The last intermediate gear of a servo takes torque from a small acetal pinion and passes it to the output wheel. It turns at about 190 rpm on a fixed 1.5 mm steel pin and rests on another gear's end face, the zero for heights. The driver is 9.2 mm away: 8 teeth, module 0.5, 5.3 mm tip diameter, from 5.5 to 9.3 mm. The output wheel is 11 mm away: 29 teeth, module 0.55, 17.1 mm tip diameter, from 0 to 5.8 mm. Its shaft, up to 6.7 mm across, continues upward past this gear. A 3.4 mm cover boss comes down round the pin to 8.8 mm, and the roof is at 10.6 mm, or 9.7 mm from 7.5 to 7.8 mm to either side of the pin's axis and 8.6 mm beyond that. At stall the output mesh carries 74 N, possibly at 60 °C in damp air. Ratios of 3.5:1 in and 2.9:1 out are required. Annual quantity 100,000; parts are greased.

Here the torque has grown to 74 N x 2.75 mm = 0.2 N m, and I choose glass-filled nylon for the tooth strength. Even so, a hot stall comes close to what I expect of the damp material, so it needs a test.

The 10-tooth pinion is 6.1 mm long and spans the output wheel's whole face. The 28-tooth wheel sits above it, 0.3 mm clear of the output wheel, because their outlines overlap. At 15 mm over the tips it passes the output shaft by only about 0.15 mm, so it can't grow.

I mould it in one piece, with both toothings and the bore in the same mould half. A recess 1.7 mm deep between hub and rim leaves a 1.5 mm web and avoids a thick lump beside the teeth. The hub is counterbored by 0.8 mm for the cover boss, which keeps 0.3 mm of end play. That still leaves 8.5 mm of bore length to hold the gear upright. Three pin gates feed the hub.

The part in FreeCAD (millimetres):

```python
"""Third gear."""

import FreeCAD as App
import Part
from FreeCAD import Vector
from math import acos, cos, pi, radians, sin, tan


class Stage:
    def __init__(self, module, pinion, wheel, centres, shift, pinion_tip, wheel_tip, backlash):
        self.module = module
        self.pinion = pinion
        self.wheel = wheel
        self.centres = centres
        self.shift = shift
        self.pinion_tip = pinion_tip
        self.wheel_tip = wheel_tip
        self.backlash = backlash


DRAFT = 0.6
STAGE_2 = Stage(0.4, 9, 37, 9.2, 0.35, 4.65, 15.35, 0.06)
STAGE_3 = Stage(0.5, 8, 28, STAGE_2.centres, 0.3, 5.3, 15, 0.06)
STAGE_4 = Stage(0.55, 10, 29, 11, 0.3, 7, 17.1, 0.05)
FACE_1, FACE_2, FACE_3, FACE_4 = 1.2, 1.7, 3.2, 5.8
PRESSURE_ANGLE = 20
GEAR_GAP = 0.3
ROOT_ROUND, ROOT_PLAY = 0.35, 0.22          # least height of the round between two teeth, and room under a tip, in modules
GATE_GAP = 0.5                              # room for the gates' marks under the first gear
Z_UNDER, DECK_T = 20.5, 1.2                 # motor and potentiometer lie against the deck's underside
Z_DECK = Z_UNDER + DECK_T
Z_GEAR_1 = Z_DECK + GATE_GAP
Z_GEAR_2 = Z_GEAR_1 + FACE_1 + GEAR_GAP
Z_GEAR_3 = Z_GEAR_2 + FACE_2 + GEAR_GAP     # underside of the output gear too
Z_TRAIN = Z_GEAR_3 + FACE_4 + GEAR_GAP + FACE_3
HUB_3_DROP = 0.8                            # the third gear's hub is counterbored, for a deeper socket
GEAR_BORE = 1.55
PIN_BOSS_D = 3.4
LEAD_IN = 0.3
WEB_T = 1.5
HUB_3_D = 6.6
RIM_3_D = 10.2


def polar(r, angle):
    return Vector(r * cos(angle), r * sin(angle), 0)


def involute(angle):
    return tan(angle) - angle


def gear(module, teeth, shift, tip, root, thinning=0.0, turn=0.0):
    """An involute spur gear between the radii of root and tip, with round roots and a tooth on +x, turned by a share of its pitch."""
    alpha, pitch = radians(PRESSURE_ANGLE), module * teeth / 2
    base = pitch * cos(alpha)
    start = max(base, root + ROOT_ROUND * module)

    def half(r):
        return (module * (pi / 2 + 2 * shift * tan(alpha)) - thinning) / (2 * pitch) + involute(alpha) - involute(acos(min(base / r, 1)))

    flank = [start, start + 0.4 * (tip - start), tip]
    edges = []
    for k in range(teeth):
        a, gap = 2 * pi * (k + turn) / teeth, 2 * pi / teeth
        for points in (
            [polar(r, a - half(r)) for r in flank],
            [polar(tip, a + side * half(tip)) for side in (-1, 0, 1)],
            [polar(r, a + half(r)) for r in reversed(flank)],
            [polar(start, a + half(start)), polar(root, a + gap / 2), polar(start, a + gap - half(start))],
        ):
            edges.append(Part.Arc(*points).toShape())
    return Part.Face(Part.Wire(edges))


def pinion(stage):
    root = stage.centres - stage.wheel_tip / 2 - ROOT_PLAY * stage.module
    return gear(stage.module, stage.pinion, stage.shift, stage.pinion_tip / 2, root)


def wheel(stage):
    """In mesh with its pinion, which lies on the x axis. The backlash comes off the wheel's teeth."""
    alpha, teeth = radians(PRESSURE_ANGLE), stage.pinion + stage.wheel
    working = acos(stage.module * teeth / 2 * cos(alpha) / stage.centres)
    shift = (involute(working) - involute(alpha)) * teeth / (2 * tan(alpha)) - stage.shift
    root = stage.centres - stage.pinion_tip / 2 - ROOT_PLAY * stage.module
    return gear(stage.module, stage.wheel, shift, stage.wheel_tip / 2, root, stage.backlash, 0 if stage.wheel % 2 else 0.5)


def turned(points):
    """A solid of revolution from (radius, z) points, about the z axis."""
    outline = Part.makePolygon([Vector(r, 0, z) for r, z in points + points[:1]])
    return Part.Face(outline).revolve(Vector(0, 0, 0), Vector(0, 0, 1), 360)


def boss(d, start, end, angle=DRAFT):
    """A round boss or hole, d across at z = start, which narrows toward z = end."""
    return turned([(0, start), (d / 2, start), (d / 2 - taper(abs(end - start), angle), end), (0, end)])


def taper(length, angle=DRAFT):
    return length * tan(radians(angle))


def gear_bore(bottom, top):
    r = GEAR_BORE / 2
    return turned([(0, bottom), (r + 0.1, bottom), (r, bottom + LEAD_IN), (r, top), (0, top)])


height = Z_TRAIN - Z_GEAR_3
web = height - FACE_3 + WEB_T
part = pinion(STAGE_4).extrude(Vector(0, 0, height - FACE_3))
part = part.fuse(wheel(STAGE_3).extrude(Vector(0, 0, FACE_3)).translated(Vector(0, 0, height - FACE_3))).removeSplitter()
part = part.cut(turned([(HUB_3_D / 2, height), (HUB_3_D / 2 + 0.2, web), (RIM_3_D / 2 - 0.2, web), (RIM_3_D / 2, height)]))
part = part.cut(boss(PIN_BOSS_D + 2 * GEAR_GAP, height, height - HUB_3_DROP, 2))
part = part.cut(gear_bore(0, height))

result = part
Part.show(result)
```
